- Closes the top of a wheel spring's seat in a cart robot, holds the spring down, and carries a rubber buffer that hangs inside the spring.
- Datum: the spring's axis, at the top of a horizontal aluminium ledge 6 mm thick.
- Ledge: 60 mm long. Its free edge is 18.5 mm from the axis and the wall behind is 31.5 mm away. It has a 30 mm hole on the axis, and M5 threads 22 mm to each side along its length.
- Spring: 28 mm outside, pressing up through the hole.
- Buffer: 20 mm in diameter, with an M6 × 18 stud, on the axis.
- Load: with the loaded robot on two wheels, spring and buffer together push up with about 400 N.
- The part goes on from above, with the spring still slightly proud of the ledge.
- 80 a year, dry indoors.

A flat plate is enough, because the ledge already gives a level seat with threads. It is laser-cut from 5 mm 5052-H32 and tapped, with no bends.

The outline is 58 × 36 mm. It covers the 30 mm hole by 3 mm at the narrow sides and stays 0.5 mm inside the ledge's free edge.

Thickness follows from bending between the two screws. 400 N over 44 mm gives 400 × 44 / 4 = 4.4 N m. Across the middle, less the threaded hole, the section modulus is 30 × 5² / 6 = 125 mm³, so the stress is 35 MPa. The 5 mm also gives the buffer's M6 stud five turns of thread.

Two 5.5 mm holes, 44 mm apart, take M5 screws, which draw the plate down against the spring. The corners are rounded to 4 mm for handling.

The part in build123d (millimetres):

```python
"""Spring cap. Screwed down on the spring; it carries the upper buffer."""

import math
from build123d import *

CLEAR = {3: 3.4, 4: 4.5, 5: 5.5, 6: 6.6, 8: 9}  # clearance holes; a hole drawn at 3, 4, 5, 6 or 8 is tapped
SPRING_CAP = (58, 36, 5)
SPRING_CAP_SCREWS = 44


def round_bar(d, z0, z1, at=(0, 0), mode=Mode.ADD):
    add(Solid.make_cylinder(d / 2, z1 - z0, Plane((*at, z0))), mode=mode)


def bore(d, z0, z1, at=(0, 0)):
    round_bar(d, z0, z1, at, Mode.SUBTRACT)


def circle_of(d, count, start=0):
    return [(d / 2 * math.cos(a), d / 2 * math.sin(a)) for a in (math.radians(start + 360 * k / count) for k in range(count))]


def holes(plane, d, points, depth):
    """Holes from a plane into the piece, against the plane's normal."""
    with BuildSketch(plane) as sketch:
        with Locations(*points):
            Circle(d / 2)
    extrude(sketch.sketch, depth, dir=-plane.z_dir, mode=Mode.SUBTRACT)


def level(z):
    return Plane.XY.offset(z)


def block(w, h, z0, z1, radius=0, at=(0, 0), mode=Mode.ADD):
    with BuildSketch(level(z0)) as sketch:
        with Locations(at):
            Rectangle(w, h) if not radius else RectangleRounded(w, h, radius) if 2 * radius < h else SlotOverall(w, h)
    extrude(sketch.sketch, z1 - z0, dir=(0, 0, 1), mode=mode)


with BuildPart() as plate:
    block(*SPRING_CAP[:2], 0, SPRING_CAP[2], 4)
    bore(6, 0, SPRING_CAP[2])
    holes(level(SPRING_CAP[2]), CLEAR[5], circle_of(SPRING_CAP_SCREWS, 2), SPRING_CAP[2])

result = plate.part
```
